This plate joins one driven wheel of a small vehicle to its motor and to two sprung guide blocks. Origin: the axle, in the plate's outer face; x along travel, z up.

- Bearing housing: 54 mm spigot at the origin, four M5 on a 65 mm circle, at 45 degrees
- Gearhead, inside: 34 mm pilot at (-72, 21), four M6 on a 94 mm circle, at 45 degrees. Gear centres must hold at 75 mm
- Guide blocks, outside: at x ±140, z -2.5, each with two M6 screws 20 mm apart and two 4 mm dowels at (-13, -9) and (13, 9) from its middle
- Gear guard: M4 at (58, 0) and (-115, 21)

The wheel carries 205 N, 50 mm outside the plate; the blocks' springs push in that same plane. The floor is 62.5 mm below the axle, the deck 76 mm above it at rest; on its springs the plate rises and sinks by 10 mm. 240 a year.

Everything hangs on the two bores, since they set the gears' mesh. The blank is laser cut from 6 mm S235. Both seats are then bored, and the dowels' holes reamed, in one set-up.

The wheel's 205 N acts 50 mm outside the plate and twists each arm with about 5 N m. The arms' ends are 30 mm high. At 6 mm thick they see 3 x 5,125/(30 x 36) = 14 MPa, which is little for S235. Were they only 30 mm high over their whole 100 mm, they would twist by 5,125 x 100/(80,000 x 30 x 216/3) = 0.003 rad, or 0.2 degrees, so the plate stays stiff.

The outline follows the load: up to 102 mm high between the axle and the motor, tapering to the guide blocks, 320 mm long in all. Its lower edge is 24 mm above the floor.

The M5, M6 and M4 threads are cut in the plate, so no nuts are needed beside the gears. The dowels' holes are 4.03 mm, slightly free, so that both dowels of a block enter.

The model, in build123d:

```python
"""Cradle plate. Origin on the axle, in the outer face; X along travel, Y up (the brief's z), Z out to the wheel."""

import math
from build123d import *

CLEAR = {3: 3.4, 4: 4.5, 5: 5.5, 6: 6.6, 8: 9}  # ISO 273 medium
LEAD = 0.5  # lead-in chamfer
PLATE = 3
WHEEL_D = 125
AXLE = WHEEL_D / 2
MOTOR_AT = (-72, 21)  # from the axle; 75 apart
GEARHEAD_PCD = 94
PILOT_D = 34
CRADLE_T = 6
CRADLE_X = 160
CRADLE_Z = (24, 126)
SLIDER_X = 140
SLIDER_Z = 60
SLIDER_SCREW = 10
DOWEL_AT = [(-13, -9), (13, 9)]
DOWEL_SLIP = 4.03  # oversize reamer in the cradle plate, so that both dowels of a block enter
HOUSING_D = 54
FLANGE_PCD = 65
GEAR_GUARD_SCREWS = [(58, 0), (-115, 21)]


def cos(a):
    return math.cos(math.radians(a))


def grid(dx, dy):
    return [(sx * dx / 2, sy * dy / 2) for sx in (-1, 1) for sy in (-1, 1)]


def turned(*profile):
    """A solid of revolution about Z from (diameter, z) corners."""
    with BuildPart() as body:
        with BuildSketch(Plane.XZ):
            with BuildLine():
                Polyline(*[(d / 2, z) for d, z in profile], close=True)
            make_face()
        revolve(axis=Axis.Z)
    return body.part


def lead_in(d):
    """The chamfer at the mouth of a hole that goes down from z = 0."""
    return turned((0, 0), (d + 2 * LEAD, 0), (d, -LEAD), (0, -LEAD))


def pierce(places, d, deep=2 * PLATE):
    """Holes through the wall at each place, along its Z."""
    with Locations(*places):
        Cylinder(d / 2, 2 * deep, mode=Mode.SUBTRACT)


FLANGE_HOLES = grid(FLANGE_PCD * cos(45), FLANGE_PCD * cos(45))
GEARHEAD_HOLES = grid(GEARHEAD_PCD * cos(45), GEARHEAD_PCD * cos(45))
SLIDER_HOLES = [(s * SLIDER_X + k * SLIDER_SCREW, SLIDER_Z - AXLE) for s in (-1, 1) for k in (-1, 1)]
DOWEL_HOLES = [(s * SLIDER_X + x, SLIDER_Z - AXLE + z) for s in (-1, 1) for x, z in DOWEL_AT]

low, high = CRADLE_Z[0] - AXLE, CRADLE_Z[1] - AXLE
ends = SLIDER_Z - AXLE
with BuildPart() as plate:
    with BuildSketch():
        Polygon((-CRADLE_X, ends - 15), (-40, low), (40, low), (CRADLE_X, ends - 15), (CRADLE_X, ends + 15), (20, high - 24), (-25, high), (-118, high), (-CRADLE_X, ends + 15), align=None)
        Circle(HOUSING_D / 2, mode=Mode.SUBTRACT)
        with Locations(MOTOR_AT):
            Circle(PILOT_D / 2, mode=Mode.SUBTRACT)
    extrude(amount=-CRADLE_T)
    pierce([Pos(x, y) for x, y in FLANGE_HOLES], 5)
    pierce([Pos(*MOTOR_AT) * Pos(x, y) for x, y in GEARHEAD_HOLES], 6)
    pierce([Pos(x, y) for x, y in SLIDER_HOLES], CLEAR[6])
    pierce([Pos(x, y) for x, y in DOWEL_HOLES], DOWEL_SLIP)
    pierce([Pos(x, y) for x, y in GEAR_GUARD_SCREWS], 4)
    add(lead_in(HOUSING_D), mode=Mode.SUBTRACT)

result = plate.part
```
